Behind a toy's grille we want a neat wall with a round sound opening, not a view of the speaker's frame. The same piece should centre the speaker.

Take the middle of the speaker's front face as datum, Y up, Z toward the grille. The speaker is 28 mm across; the rim behind its front face is straight for about 2.4 mm. It is 6 mm deep, and in front its frame shows as a ring 1.8 mm wide. Three cover ribs end at Z 1.2 and press there, 12.2 to 14.6 mm from the centre, at 12°, 168° and 270°. A bracket, whose face lies at Z -6 when it is screwed down, pushes the speaker forward against them. The grille's nine slots are vertical and spread to X ±21; the longest, in the middle, runs from Y 6.9 to 18.9. A circuit board limits the height to Y 22, two ribs of the bracket limit the width to X ±15.7 from Y 13 up, and screw bosses stand at X ±27, Y 10.

The load is only that light clamping. Make 100,000 a year.

The slots sit well above the speaker's centre, and that sets the shape. A 14 mm opening on the speaker's centre would reach only to Y 7, barely to the lower end of the longest slot. It is therefore moved up by 5 mm and reaches Y 12, where it lies behind 5.1 mm of the longest slot, shows through the grille and lets the sound out. It can't go much further: the speaker's frame begins 12.2 mm from the centre, so with the opening 6.5 mm up, 1.3 mm of the frame would show at the top.

The wall is a flat plate 1.5 mm thick, which more than fills the space between the speaker and the ribs, so clamping holds it without screws. At 1.2 mm, wall and speaker would fill the 7.2 mm between ribs and bracket exactly, so nothing would be squeezed, and a slightly thin wall or speaker would rattle. With 1.5 mm they take 7.5 mm, so the bracket bends by 0.3 mm and presses. It is 30.7 mm wide, round below, and runs straight up to Y 19.5, just past the longest slot, to hide what lies behind the middle of the grille. The bracket's ribs, 0.3 mm away on each side, keep it upright and allow no more width there; the outermost slots look past it, onto the bracket.

A collar 2 mm deep stands on the back. Its 28.3 mm bore leaves 0.15 mm a side round the speaker, and a small lead-in helps it on during assembly.

It is moulded in ABS. Plate, opening and collar all pull straight, with the parting at the plate's rear face.

CAD program (FreeCAD, mm):

```python
"""Speaker baffle. The wall with the round opening that shows through the grille; its collar takes the speaker.
The middle of the speaker's front face, the brief's datum, lies at (0, -82.5, 39.5) here; the axes point the same way."""

import math
import FreeCAD as App
import Part
from FreeCAD import Vector

RIB = 1.2
SEAM = 0.15  # between pieces that lie side by side
LEAD_IN = 0.3  # at the mouth of a hole
BAFFLE_HOLE_Y, BAFFLE_HOLE_D, BAFFLE_TOP_Y = -77.5, 14, -63  # behind the grille; the opening stays inside the speaker's frame
BAFFLE_T = 1.5  # 0.3 more than the cover's ribs leave, so that the bracket bends and presses
SPEAKER_AT = (0, -82.5)
SPEAKER_D = 28
SPEAKER_Z1 = 39.5
CORNER_R = 2
COLLAR_H = 2


r, (x, y) = SPEAKER_D / 2 + SEAM + RIB, SPEAKER_AT

# The wall, with rounded top corners and a half-round lower end
z = SPEAKER_Z1
side_y = BAFFLE_TOP_Y - CORNER_R
top_x = r - CORNER_R
mid = CORNER_R * math.sqrt(0.5)
edges = [
    Part.LineSegment(Vector(r, y, z), Vector(r, side_y, z)).toShape(),
    Part.Arc(Vector(r, side_y, z), Vector(top_x + mid, side_y + mid, z), Vector(top_x, BAFFLE_TOP_Y, z)).toShape(),
    Part.LineSegment(Vector(top_x, BAFFLE_TOP_Y, z), Vector(-top_x, BAFFLE_TOP_Y, z)).toShape(),
    Part.Arc(Vector(-top_x, BAFFLE_TOP_Y, z), Vector(-top_x - mid, side_y + mid, z), Vector(-r, side_y, z)).toShape(),
    Part.LineSegment(Vector(-r, side_y, z), Vector(-r, y, z)).toShape(),
    Part.Arc(Vector(-r, y, z), Vector(x, y - r, z), Vector(r, y, z)).toShape(),
]
wall = Part.Face(Part.Wire(edges)).extrude(Vector(0, 0, BAFFLE_T))
wall = wall.cut(Part.makeCylinder(BAFFLE_HOLE_D / 2, BAFFLE_T, Vector(x, BAFFLE_HOLE_Y, z)))

# The collar, with a lead-in of 45 degrees at the mouth of its bore
mouth = Vector(x, y, SPEAKER_Z1 - COLLAR_H)
bore_r = SPEAKER_D / 2 + SEAM
collar = Part.makeCylinder(r - 0.05, COLLAR_H, mouth)
collar = collar.cut(Part.makeCylinder(bore_r, COLLAR_H, mouth))
collar = collar.cut(Part.makeCone(bore_r + LEAD_IN, bore_r, LEAD_IN, mouth))

baffle = wall.fuse(collar).removeSplitter()

result = baffle
Part.show(result)
```
